This part is the right flank of a packaging machine's bed. It carries the hood and passes its weight to the legs. Datum: middle of the bed at deck height, x to the right, y along, z up.

- End plates, 456 wide and 206 high, close the bed; their inner faces are at y = ±455.
- A 3 mm conveyor wall stands at x = 134 to 137, from z = -114 to -4, and needs a line of support near its top.
- The hood's foot rests on the deck at x = 204 to 228. Its M5 screws come from below at x = 212, y = 0 and ±200, and are driven from under the bed.
- Legs meet the underside at z = -206, with M8 bolts at x = 212, y = ±373 and ±433.
- Bottom covers take M5 screws from below at x = 210, y = ±40 and ±300.

Load: about 370 N, spread between the legs. Indoor use. 300 a year.

One folded sheet can be deck, side and leg flange at once. I use 2 mm S235, laser-cut, folded, welded into the bed and powder coated with it.

The 206 mm side works as a deep beam. Even with all 370 N at mid-span between legs 806 mm apart, it sees 75 N m on at least 14 cm³, or 5 MPa. The gauge is therefore there for welding and clinch nuts, not for strength.

The deck's inner edge turns down 16 mm at x = 132, so the conveyor wall lies against a lip that can be welded. The bottom turns in 28 mm and takes the leg bolts and the cover's clinch nuts.

The hood screws sit above that flange, so it has a 14 mm hole under each, wide enough for screw, washer and a long key. The deck holes are 7 mm for M5, which leaves 1 mm all round for the welded bed's errors. The length is 910 mm, to fit between the end plates.

CAD program (OpenSCAD, mm):

```openscad
// Right bed side.

$fn = 96;

FRAME = 2;
CLEAR_8 = 9;  // clearance hole
LOOSE = 7;
CLINCH_5 = 6.4;  // hole for a self-clinching nut
WIDTH = 456;
LENGTH = 914;
BED_H = 206;
SIDE_X = WIDTH / 2;
END_Y = LENGTH / 2;
CHANNEL_X = 132;
LIP = 16;
BED_FLANGE = 28;
COVER_SCREWS = [for (x = [-210, 210], y = [-300, -40, 40, 300]) [x, y]];
LEG_W = 52;
LEG_D = 108;
LEG_X = SIDE_X - LEG_W / 2;
LEG_Y = END_Y - LEG_D / 2;
LEG_BOLTS = [[10, -30], [10, 30]];
DRIVER_HOLE = 14;
HOOD_SCREWS = [for (x = [-212, 212], y = [-200, 0, 200]) [x, y]];

eps = 0.01;

// Rectangle between two corners of the section, with rounded corners
module rounded(x0, x1, z0, z1, r) {
    offset(r = r)
        translate([x0 + r, z0 + r])
            square([x1 - x0 - 2 * r, z1 - z0 - 2 * r]);
}

// folded sheet: a rounded tube, opened between the lip and the bottom flange
module section() {
    difference() {
        rounded(CHANNEL_X, SIDE_X, -BED_H, 0, 2 * FRAME);
        // inside
        rounded(CHANNEL_X + FRAME, SIDE_X - FRAME, FRAME - BED_H, -FRAME, FRAME);
        // opening
        translate([CHANNEL_X - FRAME, -BED_H - FRAME])
            square([SIDE_X - BED_FLANGE - CHANNEL_X + FRAME, BED_H + FRAME - LIP]);
    }
}

// Holes through a sheet whose lower face is at z
module holes(points, diameter, z) {
    for (p = points)
        translate([p[0], p[1], z - eps])
            cylinder(d = diameter, h = FRAME + 2 * eps);
}

leg_bolts = [for (b = LEG_BOLTS, s = [-1, 1]) [LEG_X + b[0], s * LEG_Y + b[1]]];

difference() {
    rotate([90, 0, 0])
        linear_extrude(height = LENGTH - 2 * FRAME, center = true)
            section();

    // holes in the top
    holes(HOOD_SCREWS, LOOSE, -FRAME);

    // holes in the bottom flange
    holes(HOOD_SCREWS, DRIVER_HOLE, -BED_H);
    holes(COVER_SCREWS, CLINCH_5, -BED_H);
    holes(leg_bolts, CLEAR_8, -BED_H);
}
```
